- Insulating block round five screw clamps on a motor drive's power board, at about 540 V.
- Datum: board face z = 0. Poles lie at x = 0, ±15 and ±30 mm; wires enter from +y.
- Below it: a 1.4 mm base plate, 76 mm long, y = -13 to 15.5, with four pegs 2.2 mm thick and 2.5 high at x = ±7.5 and ±22.5, y = 8.6. In each pole a tongue on it, 9 mm wide, y = -7 to -5.3, props the bar from below, up to z = 14. The body is welded to the plate by ultrasound.
- In each pole: a cage 13.3 x 10 mm that rises to z = 30.7, with a 6.5 x 2 apron at y = 7.3; a bar 9 x 2, top at z = 16, reaching back to y = -11; an M5 screw, head 7.6 mm, z = 33 to 36.5, which must stay captive.
- Wires up to 9.2 mm thick enter at z = 4 to 14.
- The drive's cover has a 73.4 x 12 window for the screws; its face is at z = 39.
- Tightening: 3.8 N·m.
- Poles 15 and 30 often stay unwired, yet must be finger-safe.
- Cabinet air 40 °C; flame-retardant; 40,000 a year.

Five live clamps at 15 mm pitch need thin, stiff walls between them, so I mould the row in one piece from glass-filled, flame-retardant PA6.

- **Chambers:** 13.6 x 10.3 mm, 0.3 more than the cage, so it slides but can't turn with the screw. The walls between are 1.4 mm at the top and 0.9 at the foot, after draft. All chambers open downward: one core forms them, and the body can be lowered over the clamps, which stand on the base. The ridge that melts in welding, about 0.4 mm high, isn't drawn and must be added to the foot. It has to run under the walls between the poles too, since the cages there are only 1.7 mm apart.
- **Screws:** each head sits under a lip with a 6.9 mm hole, which a 7.6 mm head can't pass. It lies 2.5 mm below the face; I estimate that the test finger's tip enters by 2.
- **Wire entries:** funnels narrow from about 13 x 18 mm toward a throat of 9.3 x 10, so strands that splay sideways or down are led into the cage. Above the throat the funnel ends at a flat face 5 mm high, and strands that stand up catch on it: a fine-stranded wire needs a ferrule, or must be twisted tight first. One slide forms them.
- **Guards:** in the two spare poles a web 5.5 mm wide and 1.8 thick bars the throat. It hangs on 1.2 mm necks, which the fitter breaks.

CAD program (CadQuery, mm):

```python
"""Terminal body."""

import math
import cadquery as cq

OVER = 1
PLAY, SNUG = 0.3, 0.1                       # round the cage, its apron and the screw's head; round the bar
RIB_DRAFT = 0.5
ROOT_R = 0.8
SMALL_R = 0.5
POLES, POLE_PITCH = 5, 15
POLE_X = [(k - (POLES - 1) / 2) * POLE_PITCH for k in range(POLES)]
TERMINAL_LONG, TERMINAL_MOUTH, TERMINAL_BACK = POLES * POLE_PITCH + 1, 15.5, -13
TERMINAL_BASE, TERMINAL_STEPS, SCREW_TOWER = 1.4, (22.5, 33.2, 39), (11, 10.2)
TERMINAL_WAIST, TERMINAL_ROOF, SCREW_LIP = 13.6, 1.5, (6.9, 2.3)           # the test finger of IEC 60529 enters the lip by 2
FUNNEL_WIDE, FUNNEL_Z, FUNNEL_END, FUNNEL_SLOPE = POLE_PITCH - 1.5, (2.6, 21), 7, 12
TERMINAL_CORE = 2.4
TERMINAL_CORE_DEEP = 8.5
TERMINAL_CORE_AT = [(x + POLE_PITCH / 2, 8.6) for x in POLE_X[:-1]]
THROAT_GUARD, GUARDED_POLES = (5.5, 1.2, 2, 1.8), POLE_X[3:]               # its width, that of its two necks, their length, and its thickness
CAGE_SIZE, CAGE_WALL, CAGE_BEND, CAGE_TRAVEL = (13.3, 10), 2, 1.3, 10      # it opens to 9.3 x 10 for a flexible wire of 9.2 or a DIN 46228 ferrule of 8.7
BAR_WIDE = 9
BAR_THICK = 2
BAR_TOP = 16
BAR_LEG = -10
BAR_HOOD = 2
APRON_WIDE = 6.5
APRON_Y = CAGE_SIZE[1] / 2 + CAGE_BEND + CAGE_WALL / 2
APRON_GROOVE, APRON_GROOVE_Y = APRON_WIDE + 2 * PLAY, (CAGE_SIZE[1] / 2 - OVER, APRON_Y + CAGE_WALL / 2 + PLAY)   # its way through body and base
CLAMP_HEAD = (7.6, 3.5)


def about(middle, size):
    return middle - size / 2, middle + size / 2


def draft_over(height):
    """How far a drafted flank leans over that height."""
    return height * math.tan(math.radians(RIB_DRAFT))


def widening_block(wide, y, top, bottom=0, r=0):
    """A block with its width, span in y and corner radius given at the top; the draft widens it downward."""
    lean = draft_over(top - bottom)
    foot = cq.Sketch().rect(wide + 2 * lean, y[1] - y[0] + 2 * lean)
    if r:
        foot = foot.vertices().fillet(r + lean)
    return (
        cq.Workplane("XY", origin=(0, (y[0] + y[1]) / 2, bottom))
        .placeSketch(foot)
        .extrude(top - bottom, taper=RIB_DRAFT)
    )


def pole_room():
    """For each pole: the cage's chamber, the screw's captive seat, the bar's slot and the apron's groove"""
    _, roof, top = TERMINAL_STEPS
    ceiling, seat_top = roof - TERMINAL_ROOF, top - SCREW_LIP[1]
    chamber = (
        widening_block(CAGE_SIZE[0] + PLAY, about(0, CAGE_SIZE[1] + PLAY), ceiling, r=SMALL_R)
        .faces(">Z").edges().fillet(PLAY)
    )
    seat_r = (CLAMP_HEAD[0] + PLAY) / 2
    seat = cq.Solid.makeCone(
        seat_r + draft_over(seat_top - ceiling), seat_r, seat_top - ceiling, cq.Vector(0, 0, ceiling)
    )
    slot = (
        widening_block(BAR_WIDE + SNUG, (BAR_LEG - BAR_THICK / 2, 0), BAR_TOP)
        .faces(">Z").edges("<Y").fillet(ROOT_R)
    )
    groove = widening_block(APRON_GROOVE, APRON_GROOVE_Y, BAR_TOP - BAR_THICK)
    return chamber.union(cq.Workplane(obj=seat)).union(slot).union(groove)


def pole_mouth(guarded):
    """Funnels that lead the wire in. The poles for link and brake often stay unwired: a guard in their throats keeps the test finger out until the fitter breaks it away."""
    under, (wide, neck, long, thick) = BAR_TOP - BAR_THICK, THROAT_GUARD
    half = [(neck / 2, 0), (neck / 2, under - CAGE_TRAVEL), (wide / 2, under - CAGE_TRAVEL + long), (wide / 2, under - long), (neck / 2, under), (neck / 2, FUNNEL_Z[1])]
    funnel = (
        cq.Workplane("XZ", origin=(0, TERMINAL_MOUTH + OVER, sum(FUNNEL_Z) / 2))
        .rect(FUNNEL_WIDE, FUNNEL_Z[1] - FUNNEL_Z[0])
        .extrude(TERMINAL_MOUTH + OVER - FUNNEL_END, taper=FUNNEL_SLOPE)
        .edges("not >Y").fillet(SMALL_R)
    )
    throat = (
        cq.Workplane("XZ", origin=(0, TERMINAL_MOUTH, under - CAGE_TRAVEL / 2))
        .rect(CAGE_SIZE[0] - 2 * CAGE_WALL, CAGE_TRAVEL)
        .extrude(TERMINAL_MOUTH - (CAGE_SIZE[1] / 2 - OVER))
        .edges("|Y").fillet(SMALL_R)
    )
    mouth = funnel.union(throat)
    if guarded:
        guard = (
            cq.Workplane("XZ", origin=(0, APRON_GROOVE_Y[1] + thick, 0))
            .polyline(half + [(-u, v) for u, v in half[::-1]]).close()
            .extrude(APRON_GROOVE_Y[1] + thick)
        )
        mouth = mouth.cut(guard)
    return mouth


def terminal_core(x, y, face, s):
    """They hollow the walls between the funnels; the lower ones take the base's pegs"""
    r = TERMINAL_CORE / 2
    return cq.Workplane(obj=cq.Solid.makeCone(
        r, r - draft_over(TERMINAL_CORE_DEEP), TERMINAL_CORE_DEEP, cq.Vector(x, y, face), cq.Vector(0, 0, s)
    ))


mouth_top, roof, top = TERMINAL_STEPS

# The row of chambers, the wire entries before it, a hood over each bar behind it, and a tower for each screw
body = (
    cq.Workplane("XY", origin=(0, 0, TERMINAL_BASE))
    .rect(TERMINAL_LONG, TERMINAL_WAIST)
    .extrude(roof - TERMINAL_BASE, taper=RIB_DRAFT)
)
entries = (
    cq.Workplane("XY", origin=(0, TERMINAL_MOUTH / 2, TERMINAL_BASE))
    .rect(TERMINAL_LONG, TERMINAL_MOUTH)
    .extrude(mouth_top - TERMINAL_BASE, taper=RIB_DRAFT)
)
waist_y = TERMINAL_WAIST / 2 - draft_over(mouth_top - TERMINAL_BASE)
body = (
    body.union(entries)
    .edges(cq.selectors.NearestToPointSelector((0, waist_y, mouth_top)))
    .fillet(SMALL_R)
)

hoods = (
    cq.Workplane("XY", origin=(0, TERMINAL_BACK / 2, TERMINAL_BASE))
    .rarray(POLE_PITCH, 1, POLES, 1)
    .rect(BAR_WIDE + 2 * BAR_HOOD, -TERMINAL_BACK)
    .extrude(BAR_TOP + BAR_HOOD - TERMINAL_BASE, taper=RIB_DRAFT)
)
body = (
    body.union(hoods)
    .edges(cq.selectors.BoxSelector(
        (-TERMINAL_LONG / 2 + 1, -TERMINAL_WAIST / 2, 2 * TERMINAL_BASE),
        (TERMINAL_LONG / 2 - 1, -TERMINAL_WAIST / 2 + 0.2, BAR_TOP + BAR_HOOD + 0.5),
    ))
    .fillet(SMALL_R)
)

tower = widening_block(SCREW_TOWER[0], about(0, SCREW_TOWER[1]), top, roof, SMALL_R)
for x in POLE_X:
    body = body.union(tower.translate((x, 0, 0)))
body = (
    body.edges(cq.selectors.BoxSelector(
        (-TERMINAL_LONG / 2 + 1, -SCREW_TOWER[1] / 2 - 0.4, roof - 0.1),
        (TERMINAL_LONG / 2 - 1, SCREW_TOWER[1] / 2 + 0.4, roof + 0.1),
    ))
    .fillet(SMALL_R)
)

room = pole_room()
for x in POLE_X:
    body = body.cut(room.translate((x, 0, 0)))
    body = body.cut(pole_mouth(x in GUARDED_POLES).translate((x, 0, 0)))
for x, y in TERMINAL_CORE_AT:
    body = body.cut(terminal_core(x, y, TERMINAL_BASE, 1))
    body = body.cut(terminal_core(x, y, mouth_top, -1))

result = (
    body.faces(">Z").workplane(origin=(0, 0, 0))
    .rarray(POLE_PITCH, 1, POLES, 1)
    .hole(SCREW_LIP[0], top - roof)
)
```
